Job: guide a valve stem in the aluminium head of a small four-stroke aircraft engine.

Measure everything from the floor on which the valve spring stands. Below it, the head has a 10 mm bore that opens into the gas port after 10 mm, and on the port's side after about 7 mm; a few millimetres of guide may stand in the port. Above it stands the spring, 13 mm inside, which needs to be kept central. At full lift the spring retainer comes down to 17 mm above the floor.

The stem is ground to 5.96 mm and moves 5.5 mm, 3,000 times a minute. A rocker presses on its end, so there is some side load. Oil reaches the guide only as mist, and on the exhaust side it gets hot. The guide must not creep down into the port. 120 a year.

Phosphor bronze runs well on a steel stem with little oil, and at 120 a year the guide is simply turned from bar and reamed.

The bore is 6 mm, which gives the stem 0.04 mm of play across. To resist the rocker's side load I make the guide long: 27 mm, four and a half stem diameters. Of this, 14 mm lies below the floor, the last 4 mm standing clear in the port. The other 13 mm stand inside the spring and end about 4 mm short of the retainer at full lift.

The lower part is 10.04 mm across, a press fit of 0.04 mm. The head grows more than bronze, but 150 K of heating takes only about 0.008 mm of that. The press also squeezes the bore by nearly 0.02 mm where the head grips it, which is half the stem's play. So the bore gets its last reaming to 6 mm after the guide is pressed in. The upper part is 12.6 mm across. It makes a shoulder that stops the guide on the floor, and it centres the 13 mm spring.

The part in CadQuery (millimetres):

```python
"""Valve guide. It lies along x: the floor under the spring is at x = 190, and the port is toward -x."""

import cadquery as cq

SPRING_X = (190, 216)

floor = SPRING_X[0]
lead = 0.3

# head, standing on the floor under the spring
guide = (
    cq.Workplane("YZ", origin=(floor, 0, 0))
    .circle(12.6 / 2)
    .extrude(13)
    .edges("%CIRCLE")
    .chamfer(lead)
)

# shank toward the port, and the bore for the valve stem
shank = cq.Workplane("YZ", origin=(floor - 14, 0, 0)).circle(10.04 / 2).extrude(14)
bore = cq.Workplane("YZ", origin=(floor - 14, 0, 0)).circle(6 / 2).extrude(27)
guide = guide.union(shank).cut(bore)

# lead-in chamfers at the port end and at the top of the bore
guide = guide.faces("<X").edges("%CIRCLE").chamfer(lead)
guide = guide.faces(">X").edges(cq.selectors.RadiusNthSelector(0)).chamfer(lead)

result = guide
```
